A contactor switches three 400 V poles, 17.3 A each. This part holds their fixed contacts and closes the magnet's base.
- x, y from the middle pole; z from the base's rear.
- Base: rim z 58, inner faces x −16 and 25, y ±35, latch windows 18.6 mm wide at x 4.5, z 46 to 49.6.
- Poles: pitch 11.3 mm, solid insulation between.
- Fixed contacts, 5.5 x 2 mm: arms z 60 to 62, pads z 74 to 76 out to y ±35.
- Clamps 9.2 x 8 mm at y ±31, 3 N m; 10 mm² cables enter behind the pads, the power bridges' prongs, 5 x 1.5 mm, in front of them.
- Arc plates 9.1 mm wide, y ±13.5 to ±18, z 63.5 to 76.
- Carrier columns 9 mm square slide through. A 5.9 mm web joins them through the chamber walls, and a 4 mm arm reaches out to x 25.
- Coil held at z 44, its board at z 51.6.
- Control terminals at x 21.7: seats z 65.5 and 86.
- Cover at z 95, two 2.9 mm screws.
- 60,000 a year, −5 to 40 °C.

Contacts, clamps and arc plates drop in from the front, so the housing is a row of three open chambers, injection moulded in glass-filled nylon. The grade is flame-retardant because arcs burn inside.

The chambers are 10.1 mm wide at the mouth. That leaves walls of 1.2 mm between the phases, growing to 1.8 mm at the floor with the draft. Each contact's arm lies in a 5.7 mm slot, and a rib carries its pad at z 74. The arc plates stand on ledges 1.5 mm in front of the arms, so they touch no live copper. Tapered mouths lead the cables in behind the pads.

Openings 9.4 mm square guide the carrier's columns. Slots 7 mm wide let its web through the walls between the phases. The columns, 9 mm wide, cover these slots from both sides. From one moving contact to the next, the way round their edges is 2 × (1.7 + 1.3) + 1.6 = 7.6 mm of air, more than the 5.5 mm that a 6 kV surge asks for. Whether arc gas gets through, a breaking test must show. Four legs, 14 mm long, reach back to hold the coil.

Two latches, 1.4 mm thick, bend about 0.5 mm on their way into the base: 1.5 × 1.4 × 0.5 / 8.6² = 1.4 % strain, once. The clamps are the harder case. At 3 N m an 8 mm clamp can push on the walls with 3000 / 8 = 375 N, which needs a torque test.

CAD program (CadQuery, mm):

```python
"""Contact housing."""

import math

import cadquery as cq

DRAFT = 0.5
LEFT, RIGHT, MIDDLE = -17.95, 26.95, 4.5  # a contactor's sides, from its middle pole
BASE_TOP = 58
BASE_ROOM = (-16, 25, -35, 35)
LATCH_W = 18
LATCH_Z = (46.3, 49.4)
YOKE = 6
CORE_BACK = 9
BOBBIN_Z = (CORE_BACK + YOKE, 44)
COIL_BOARD_Z = 50
BOARD_T = 1.6
BOARD_PLAY = 0.3
POLE_PITCH = 11.3
SCREW_Y = 31
HOUSING_Y = 42.5
HOUSING_TOP = 95
COVER_SCREW = (POLE_PITCH / 2, 21.5)
BOSS_TOP = 93.2
CHAMBER_W, CHAMBER_FLOOR, END_WALL = 10.1, 60, (35.2, 37.6)
CONTACT_T = 2
CONTACT_W = 5.5
RISER_Y = 21
PAD_TOP = 76
TIP_Y = 9.5
CLAMP_W = 9.2
CLAMP_L = 8
CLAMP_T = 1.5
CABLE_ROOM = 6
PRONG_ROOM = 2.2
ARC_W, ARC_Y, ARC_Z, ARC_T = 9.1, (13.5, 18), (63.5, 76), 0.8
ARM_TOP = CHAMBER_FLOOR + CONTACT_T
PAD_REAR = PAD_TOP - CONTACT_T
COLUMN = 9
WEB_Y = 2.95
SHEET = 0.8
AUX_TIP_Y = 4
AUX_W = 3.6
SLIDER_Y = 2
AUX_SEAT = 65.5
AUX_END = 40.6
COIL_SEAT = 86
COIL_LEG_Y = 13.5
COIL_LEG_X = 1.6
STRIP_X = 21.7
STRIP_Y = 25.5
STRIP_STEP = 72.5
STRIP_SKIRT = 88
COIL_SCREW_Y, AUX_SCREW_Y = 19.5, 36


def ends(x=0):
    """The upper and the lower end of a pole at x."""
    return [cq.Location((x, 0, 0), (0, 0, 1), turn) for turn in (0, 180)]


POLES = [cq.Location((POLE_PITCH * i, 0, 0)) for i in (-1, 0, 1)]
ENDS = ends()
POLE_ENDS = [pole * end for pole in POLES for end in ENDS]


def mirrored(half):
    """An outline from its right half."""
    return half + [(-x, y) for x, y in reversed(half)]


def at(places, body):
    """Copies of a body at several places."""
    return cq.Workplane(obj=cq.Compound.makeCompound([body.val().moved(place) for place in places]))


def prism(outline, start, end, angle=DRAFT):
    """Has its full size at start, and narrows towards end."""
    return cq.Workplane("XY", origin=(0, 0, start)).polyline(outline).close().extrude(end - start, taper=angle)


def block(x0, x1, y0, y1, start, end, angle=DRAFT):
    return (
        cq.Workplane("XY", origin=((x0 + x1) / 2, (y0 + y1) / 2, start))
        .rect(abs(x1 - x0), abs(y1 - y0))
        .extrude(end - start, taper=angle)
    )


def post(x, y, d, start, end):
    height = abs(end - start)
    top_radius = d / 2 - height * math.tan(math.radians(DRAFT))
    direction = cq.Vector(0, 0, 1 if end > start else -1)
    return cq.Workplane(obj=cq.Solid.makeCone(d / 2, top_radius, height, cq.Vector(x, y, start), direction))


wall, slot, plate, (arc_foot, arc_top) = RIGHT - 1.5, COLUMN / 2 + 0.2, ARC_W / 2, ARC_Z
(inner, outer), mouth, sill, back = END_WALL, CLAMP_W / 2 - CLAMP_T, PAD_REAR - CABLE_ROOM, SCREW_Y - CLAMP_L / 2 - 0.2

# tapered entry
entry = block(-mouth, mouth, inner - 1, inner + 1.5, PAD_TOP + PRONG_ROOM, sill).union(
    prism(mirrored([(mouth - 0.65, inner + 0.1), (mouth + 1.3, outer + 0.1)]), PAD_TOP + PRONG_ROOM, sill)
)

housing = (
    block(LEFT, -LEFT, -HOUSING_Y, HOUSING_Y, BASE_TOP, HOUSING_TOP)
    .cut(at(POLES, block(-CHAMBER_W / 2, CHAMBER_W / 2, -HOUSING_Y - 1, HOUSING_Y + 1, HOUSING_TOP, CHAMBER_FLOOR)))
    .union(block(-17, 17, -ARC_Y[1] - 1.3, ARC_Y[1] + 1.3, CHAMBER_FLOOR, ARM_TOP, angle=0))
    .union(at(ENDS, block(-17, 17, inner, outer, CHAMBER_FLOOR, PAD_TOP + PRONG_ROOM)))
    .union(at(ENDS, block(-17, 17, back - 1.4, back, CHAMBER_FLOOR, PAD_REAR)))  # carries the pad and stops the cable
    .union(at(ENDS, block(-17, 17, SCREW_Y - 0.7, SCREW_Y + 0.7, CHAMBER_FLOOR, sill - CLAMP_T)))  # stops the open clamp
    .union(at(ENDS, block(-17, 17, ARC_Y[0] - 1.3, ARC_Y[1] + 1.3, ARM_TOP, arc_top)))
    .union(at(ENDS, post(*COVER_SCREW, 5.5, CHAMBER_FLOOR, BOSS_TOP)))
    .cut(at(POLE_ENDS, block(-plate + ARC_T, plate - ARC_T, 11, 19.5, arc_top, ARM_TOP)))
    .cut(at(POLE_ENDS, block(-plate - 0.12, plate + 0.12, ARC_Y[0] - 0.2, ARC_Y[1] + 0.2, arc_top, arc_foot)))
    .cut(at(POLE_ENDS, block(-CONTACT_W / 2 - 0.1, CONTACT_W / 2 + 0.1, TIP_Y - CONTACT_W / 2 - 0.1, 19.4, ARM_TOP, CHAMBER_FLOOR, 0)))
    .cut(at(POLE_ENDS, entry))
    .union(at(POLE_ENDS, block(-0.7, 0.7, RISER_Y + CONTACT_T / 2 + 0.05, back - 1, CHAMBER_FLOOR, PAD_REAR - 2.5)))  # backs the riser
    .cut(at(POLES, block(-slot, slot, -slot, slot, ARM_TOP, BASE_TOP)))
    .cut(block(-POLE_PITCH, POLE_PITCH, -WEB_Y - 0.55, WEB_Y + 0.55, HOUSING_TOP, BASE_TOP))
    .cut(block(POLE_PITCH, 19, -SLIDER_Y - 0.5, SLIDER_Y + 0.5, HOUSING_TOP, ARM_TOP + 1))
    .cut(at(ENDS, post(*COVER_SCREW, 8.4, HOUSING_TOP, BOSS_TOP)))
    .cut(at(ENDS, post(*COVER_SCREW, 2.4, BOSS_TOP, 84)))
)

# Terminal strip
strip_ends = ends(STRIP_X)
housing = housing.union(block(17, RIGHT, -HOUSING_Y, HOUSING_Y, BASE_TOP, CHAMBER_FLOOR))
housing = housing.union(block(wall, RIGHT, -HOUSING_Y, HOUSING_Y, BASE_TOP, STRIP_SKIRT))
for side in (-1, 1):
    housing = housing.cut(
        block(STRIP_X, RIGHT + 1, side * (STRIP_Y - 3.3), side * (HOUSING_Y + 1), STRIP_SKIRT, STRIP_STEP)
    )
housing = housing.union(at(strip_ends, block(-AUX_W / 2, AUX_W / 2, AUX_TIP_Y - 1, AUX_TIP_Y + 1, CHAMBER_FLOOR, AUX_SEAT)))
for y0, y1 in ((31.2, 32.8), (39, HOUSING_Y - 0.3)):
    housing = housing.union(at(strip_ends, block(-4.3, 4.3, y0, y1, CHAMBER_FLOOR, AUX_SEAT)))
housing = housing.union(at(strip_ends, block(-0.8, 0.8, AUX_END + 0.1, HOUSING_Y - 0.4, AUX_SEAT, AUX_SEAT + SHEET)))
for side in (-1, 1):
    housing = housing.union(
        at(strip_ends, block(side * 2.7, side * 4.5, COIL_LEG_Y - 2.1, COIL_LEG_Y - 0.3, CHAMBER_FLOOR, COIL_SEAT))
    ).union(
        at(strip_ends, block(side * 2.7, side * 4.5, COIL_SCREW_Y - 2.5, COIL_SCREW_Y + 2.5, CHAMBER_FLOOR, COIL_SEAT))
    )
housing = housing.cut(
    at(strip_ends, block(COIL_LEG_X - 1.2, COIL_LEG_X + 1.1, COIL_LEG_Y - 0.6, COIL_LEG_Y + 0.6, CHAMBER_FLOOR, BASE_TOP, 0))
)
housing = housing.cut(at(strip_ends, post(0, AUX_SCREW_Y, 3.8, CHAMBER_FLOOR, BASE_TOP)))  # clears the screw's tip

# Rear: legs on the bobbin and the board, locating ribs, latches
legs = [cq.Location((x, y, 0)) for x in (-12.3, 12.3) for y in (-11, 11)]
housing = housing.union(at(legs, block(-1.5, 1.5, -1.5, 1.5, BASE_TOP, BOBBIN_Z[1])))
for side in (-1, 1):
    housing = housing.union(
        at(ends(MIDDLE), block(side * 18.4, side * 20.4, 29.5, 31.5, BASE_TOP, COIL_BOARD_Z + BOARD_T + BOARD_PLAY))
    )
y = BASE_ROOM[3] - 0.15
hook = (
    cq.Workplane("YZ", origin=(0.5 - LATCH_W / 2, 0, 0))
    .polyline([(y - 0.5, LATCH_Z[0]), (y + 0.6, LATCH_Z[1] - 0.6), (y + 0.6, LATCH_Z[1]), (y - 0.5, LATCH_Z[1])])
    .close()
    .extrude(LATCH_W - 1)
)
housing = housing.union(at(ends(MIDDLE), block(-LATCH_W / 2, LATCH_W / 2, y - 1.4, y, BASE_TOP, LATCH_Z[0])))
housing = housing.union(at(ends(MIDDLE), hook))

result = housing
```
